A toy dog's head is fixed to its trunk, and one part has to join the two shells at the neck and let a cable through. Head and trunk each have a 2 mm wall there, and both are split down the dog's middle plane. The walls are 0.2 apart at that plane, and toward the sides each leans 0.75° away from the other. Each wall has an opening 16.2 long, along that plane, and 14.2 wide. Five thin wires with a 1 mm pitch, five-pole plug must pass. The head must not turn, and the joint should hold a 90 N pull along the neck. We need 100,000 a year, for indoor use.

Both shells are split, so the joint needs no fastener: a spool laid into one pair of halves is trapped when the others close. I mould it in ABS.

The waist is 16 by 14, and being rectangular it keeps the head from turning. The flanges are 22 by 20 and 1.6 thick, so they reach 3 mm past the waist all round. They stand 4.24 apart at the middle plane, and their faces lean with the walls. The two walls fill only 4 of that, and nothing fills the gap between them, so the head has 0.24 of play along the neck and can rattle a little.

A pull of 90 N spreads over 60 mm of edge, 1.5 N/mm. Draft thins the flange from 1.6 at the middle plane to 1.4 at the waist's sides. With a lever of 1.5 mm its root sees 6 × 1.5 × 1.5 / 1.4² = 7 MPa there, far below what ABS bears.

The bore is round, 10 across, for the plug, and still leaves 2 mm of wall at the narrow sides. The mould parts through the flanges along the middle plane, and a slide forms the bore.

The part in OpenSCAD (millimetres):

```openscad
// Neck tube.

$fn = 96;

DRAFT = 1;
BOSS_DRAFT = 0.6;
SEAM = 0.1;
NECK_WALL = 2;
NECK_DRAFT = 0.75;
NECK_TUBE = [16, 14];
NECK_FLANGE = [22, 20, 1.6];
NECK_BORE = 10;

inner = SEAM + NECK_WALL + 0.02;

function slope(angle) = tan(angle);

// An oblong of the side view, size wide and from a to b in height,
// extruded along x both ways from the middle and narrowing by the draft.
module across(size, a, b, length, draft) {
    narrowing = 2 * length / 2 * slope(draft);
    hull()
        for (side = [0, 1])
            mirror([side, 0, 0])
                translate([0, 0, (a + b) / 2])
                    rotate([90, 0, 90])
                        linear_extrude(length / 2, scale = [1 - narrowing / size, 1 - narrowing / (b - a)])
                            square([size, b - a], center = true);
}

module neck_bore(reach = 5) {
    translate([0, 0, -reach])
        cylinder(
            h = 2 * reach,
            r1 = NECK_BORE / 2 - reach * slope(BOSS_DRAFT),
            r2 = NECK_BORE / 2 + reach * slope(BOSS_DRAFT)
        );
}

module tube() {
    difference() {
        union() {
            across(NECK_TUBE[0], -inner - 1, inner + 1, NECK_TUBE[1], DRAFT);
            for (a = [inner, -inner - NECK_FLANGE[2]])
                across(NECK_FLANGE[0], a, a + NECK_FLANGE[2], NECK_FLANGE[1], NECK_DRAFT);
        }
        neck_bore();
    }
}

tube();
```
